In a two-way light switch this part brings 10 A from the incoming wires to a rocking contact bar; the datum is the housing's floor at the switch's centre. The bar is 0.61 mm thick and hangs by ears that reach 7.4 mm to front and back, on an axis 12.5 mm above the floor; between them it is 11.2 mm wide, reaches 11.3 mm down and tilts 18° each way. To one side, centred 10.8 mm away, a chamber 11.92 × 11.84 mm at its floor begins 5.88 mm from the centre line and is 17 mm high; there a leaf spring needs two faces 10.4 mm apart to clamp two wires with about 32 N, the wires rising over a block 5.5 mm high at the far face. The chamber's side wall toward the bar leaves a gap of 1.2 mm, from 5.88 to 7.08 mm off the centre line, as the way out to the bar. Across the centre line, from 5.84 mm on, two ribs 8 mm high and 2.32 mm apart at the floor grip the part's far end. On the other side the open output's metal begins 4.8 mm from centre and needs 3 mm of air; 200,000 a year.

One piece avoids a joint in the current path, so terminal and bearing are stamped and bent together from 0.76 mm brass, then silvered because the bar rocks on it.

The terminal is an arch 12 mm wide, pressed into its chamber by 0.04 mm a side. Its long leg stands on the floor and backs the leaf. The short one, on which the wires lie, ends 5.7 mm up, just over the block. The clamping force closes within the arch.

Beside it a cradle, 2.4 mm wide, passes under the bar and carries a fork on each upright. A V of 45° gives the tilting ears 22.5° a side, more than their 18°, and its bottom is rounded to 0.5 mm. The forks are only 3 mm wide, which leaves 4.8 − 1.5 = 3.3 mm to the open output.

A bridge 6.5 mm high joins arch and near upright, with 4.9 mm² for the 10 A.

The part in FreeCAD (millimetres):

```python
"""Common strip.

z = 0 is the housing's floor, but x = 0 is the terminal's centre line: the switch's centre is at x = ARCH_X.
PIVOT_Z and FLOOR_Z are measured from the face of the wall that the switch is set in.
"""

from math import cos, radians, sin, tan
import FreeCAD as App
import Part
from FreeCAD import Vector

METAL_PLAY = 0.2
FLOOR_Z = -25.8
STRIP_T = 0.76
BEND_R = 1
PIVOT_Z = -13.3
CRADLE_W = 2.4
FORK_W = 3
FORK_H = 1.2
FORK_R = 0.5
FORK_ANGLE = 45
BRIDGE_Z = 3
ARCH_X, ARCH_W, ARCH_Y, ARCH_SPAN, ARCH_H = 10.8, 12, 6.6, 10.4, 17
BLOCK_H = 5.5
CLAMP_Y = ARCH_Y + ARCH_SPAN
ARCH_FROM = ARCH_Y - STRIP_T


def round_bends(box, z, radius):
    """Fillet the edges of the box that run along x at height z."""
    edges = [
        e for e in box.Edges
        if abs(e.tangentAt(e.FirstParameter).x) > 0.9 and abs(e.CenterOfMass.z - z) < 1e-6
    ]
    return box.makeFillet(radius, edges)


def arch():
    """Its long leg stands on the floor and backs the leaf; the wires lie on the short one."""
    inside = Part.makeBox(ARCH_W, ARCH_SPAN, ARCH_H - STRIP_T, Vector(-ARCH_W / 2, ARCH_Y, 0))
    inside = round_bends(inside, ARCH_H - STRIP_T, BEND_R)
    below_short_leg = Part.makeBox(ARCH_W, STRIP_T, BLOCK_H + METAL_PLAY, Vector(-ARCH_W / 2, CLAMP_Y, 0))
    outside = Part.makeBox(ARCH_W, ARCH_SPAN + 2 * STRIP_T, ARCH_H, Vector(-ARCH_W / 2, ARCH_FROM, 0))
    outside = round_bends(outside, ARCH_H, BEND_R + STRIP_T)
    return outside.cut(inside).cut(below_short_leg)


def fork_outline():
    """Half the top of an upright, about the pivot: an ear of the bar stands in the round bottom of its V."""
    half = radians(FORK_ANGLE / 2)
    point = -FORK_R / sin(half)
    return [(CRADLE_W / 2, -FORK_W), (FORK_W / 2, point), (FORK_W / 2, FORK_H), ((FORK_H - point) * tan(half), FORK_H),
            (FORK_R * cos(half), -FORK_R * sin(half))]


pivot = PIVOT_Z - FLOOR_Z

# The cradle is a U that passes under the bar, with a fork on each upright
cradle_inside = Part.makeBox(
    CRADLE_W, 2 * ARCH_FROM, pivot - FORK_W, Vector(ARCH_X - CRADLE_W / 2, -ARCH_FROM, STRIP_T)
)
cradle_inside = round_bends(cradle_inside, STRIP_T, BEND_R)
strip = Part.makeBox(CRADLE_W, 2 * ARCH_Y, pivot - FORK_W, Vector(ARCH_X - CRADLE_W / 2, -ARCH_Y, 0))
strip = round_bends(strip, 0, BEND_R + STRIP_T).cut(cradle_inside)

right = fork_outline()
left = [(-x, z) for x, z in reversed(right)]
forks = []
for y in (ARCH_Y, -ARCH_FROM):
    right_points = [Vector(ARCH_X + x, y, pivot + z) for x, z in right]
    left_points = [Vector(ARCH_X + x, y, pivot + z) for x, z in left]
    bottom = Part.Arc(right_points[-1], Vector(ARCH_X, y, pivot - FORK_R), left_points[0]).toShape()
    outline = Part.Wire(
        Part.makePolygon(right_points).Edges
        + [bottom]
        + Part.makePolygon(left_points + [right_points[0]]).Edges
    )
    forks.append(Part.Face(outline).extrude(Vector(0, -STRIP_T, 0)))

# A bridge joins the near upright to the arch
bridge = Part.makeBox(ARCH_X, STRIP_T, pivot - FORK_W - BRIDGE_Z, Vector(0, ARCH_FROM, BRIDGE_Z))

result = strip.multiFuse(forks + [bridge, arch()]).removeSplitter()
Part.show(result)
```
